Holds the high-voltage leads apart above a transformer's three coils. Origin: x at the middle coil, y at the core's centre line.

- Rests on two wooden cross arms, 40 mm wide, centred at x ±466. An insulating 10 mm stud rises from each at y -162.
- All leads pass upward at y -174, each 5 mm over its sleeve.
- Line leads: two together at x -398, -76 and 360.
- Tap leads: three groups centred at x -290, 30 and 255, each with eight places at 21 mm pitch. Six are used and two are spare.
- Four insulating rods, 25 mm across, hang from the bar at x ±133 and ±227, y -150. They carry light paper tubes.
- Room: y -195, where the cross arms end, to -114.
- 33 kV, 170 kV impulse, in oil at up to 100 °C. The assembly is dried under vacuum after fitting.
- 300 a year.

Every lead on this bar is at high voltage, so neither the bar nor its joints should contain metal. Densified wood insulates under oil and is stiff enough to span 932 mm between studs at 8 mm thick. It is sawn to 972 x 60 mm, and a router cuts the rest from the underside in one set-up.

There are 27 lead holes of 12 mm. Two 5 mm sleeves fit side by side in one, as the line leads need, and the tap holes are the same size. At 21 mm pitch, 9 mm of wood remains between neighbours.

The hanging rods are glued into sockets 5 mm deep, which leaves 3 mm of wood above them. They sit in a second row, so at least 5 mm of wood separates them from the lead holes.

The stud slots are 11 mm wide and open at the bar's ends. When the wood shrinks in the oven, the studs can move outward along them instead of splitting the bar.

CAD program (build123d, mm):

```python
"""Lead bar. Origin: the middle of its underside, which lies at x 0, y -162 in the brief."""

from build123d import *

BOTH = (-1, 1)
CLEAR = {6: 6.6, 8: 9, 10: 11, 12: 13, 24: 26}
PAD_T = 3
FRAME_X = 486
BLOCK_OUT = 195
ARM_W = 40
ARM_T = 8
LEAD_BAR_W, LEAD_Y, LEAD_HOLE, LEAD_PITCH, LEAD_HOLES = 60, -174, 12, 21, 8
LEAD_BAR_Y = LEAD_BAR_W / 2 + PAD_T - BLOCK_OUT
LINE_HOLE_XS, LEAD_GROUP_XS = (-398, -76, 360), (-290, 30, 255)
TAP_HOLE_XS = [[x + LEAD_PITCH * (k - (LEAD_HOLES - 1) / 2) for k in range(LEAD_HOLES)] for x in LEAD_GROUP_XS]
DELTA_Y = -150
SHORT_TUBE_X = 180
DROPPER_D = 25
DROPPER_SINK = 5
DROPPER_PITCH = 94
GLUE_GAP = 0.1
DROPPER_XS = [a * SHORT_TUBE_X + b * DROPPER_PITCH / 2 for a in BOTH for b in BOTH]
CLEAT_STUD_D = 10

with BuildPart() as bar:
    with BuildSketch():
        Rectangle(2 * FRAME_X, LEAD_BAR_W)
        with Locations(*[(x, LEAD_Y - LEAD_BAR_Y) for group in (LINE_HOLE_XS, *TAP_HOLE_XS) for x in group]):
            Circle(LEAD_HOLE / 2, mode=Mode.SUBTRACT)
        with GridLocations(2 * FRAME_X, 0, 2, 1):  # open slots for the studs
            SlotCenterToCenter(ARM_W, CLEAR[CLEAT_STUD_D], mode=Mode.SUBTRACT)
    extrude(amount=ARM_T)
    with Locations(*[(x, DELTA_Y - LEAD_BAR_Y) for x in DROPPER_XS]):
        Hole((DROPPER_D + GLUE_GAP) / 2, DROPPER_SINK)

result = bar.part
```
